Each year 200,000 of these floors close the lower end of a kettle's steel jug and pass 800 W into 0.8 L of water. Heights are from the vessel's lowest edge, radii from its axis. The jug's wall is 0.5 mm thick with an inside radius of 56.5 mm at the foot and 0.13 mm less at a height of 10 mm, and ends in a small outward flange that the floor must join without a leak or a crevice on the water side. An aluminium heating disc, 82 mm across, is brazed to the floor's underside, which has to lie 10 mm up to leave room for the heater and its control. Three studs at a radius of 25 mm and one at 46 mm are welded to the same face. The floor sees boiling water above and brazing heat below.

The floor is 304 steel, 0.5 mm thick, blanked and drawn in two stages. Thin sheet matters here: 800 W through the 53 cm² of the heating disc drops only about 5 K across the steel.

The middle stays flat out to the corner, whose bend is 1.5 mm, so disc and studs all sit on one plane. From there a skirt runs down inside the jug's wall. It leans by 0.12 mm over its height, to slide in and end up tight.

Its rim leaves the press as a flat flange. After fitting, it is rolled up together with the flange of the jug's foot, through 282 degrees in all, which makes a bead of 1.4 mm radius and locks the two together. The bead gives strength, not tightness: a weld at the top of the skirt's lap seals the joint and leaves no crevice for water.

The model, in FreeCAD:

```python
"""Floor."""

from math import atan2, cos, pi, radians, sin, tan
import FreeCAD as App
import Part
from FreeCAD import Vector

SHEET = 0.5
SEAM_Z = 20
FOOT_R = 57
BEAD_R = 1.4
BEAD_WRAP = 282
FLOOR_Z, FLOOR_BEND, SKIRT_LEAN = 30, 1.5, 0.12  # the floor's skirt lies tight in the shell


def polar(center, radius, angle):
    """The point at radius and angle about center."""
    return center + Vector(radius * cos(angle), 0, radius * sin(angle))


def floor_line(t=0):
    """The points of the floor's underside, or of the line t above it; its rim is rolled by BEAD_WRAP degrees."""
    rise, r = FLOOR_Z - SEAM_Z, FOOT_R - 2 * SHEET
    lean = atan2(SKIRT_LEAN, rise - BEAD_R)
    wrap = radians(BEAD_WRAP)
    bend = Vector(r - SKIRT_LEAN - FLOOR_BEND * tan((pi / 2 - lean) / 2), 0, rise - FLOOR_BEND)
    bead = polar(Vector(r, 0, BEAD_R), BEAD_R, lean)
    return [
        Vector(0, 0, rise + t),
        polar(bend, FLOOR_BEND + t, pi / 2),
        polar(bend, FLOOR_BEND + t, (pi / 2 + lean) / 2),
        polar(bend, FLOOR_BEND + t, lean),
        polar(bead, BEAD_R - t, pi + lean),
        polar(bead, BEAD_R - t, pi + lean + wrap / 2),
        polar(bead, BEAD_R - t, pi + lean + wrap),
    ]


under = floor_line()
over = floor_line(SHEET)

profile = [
    Part.LineSegment(under[0], under[1]),
    Part.Arc(under[1], under[2], under[3]),
    Part.LineSegment(under[3], under[4]),
    Part.Arc(under[4], under[5], under[6]),
    Part.LineSegment(under[6], over[6]),
    Part.Arc(over[6], over[5], over[4]),
    Part.LineSegment(over[4], over[3]),
    Part.Arc(over[3], over[2], over[1]),
    Part.LineSegment(over[1], over[0]),
    Part.LineSegment(over[0], under[0]),
]
face = Part.Face(Part.Wire([curve.toShape() for curve in profile]))

result = face.revolve(Vector(0, 0, 0), Vector(0, 0, 1), 360)
Part.show(result)
```
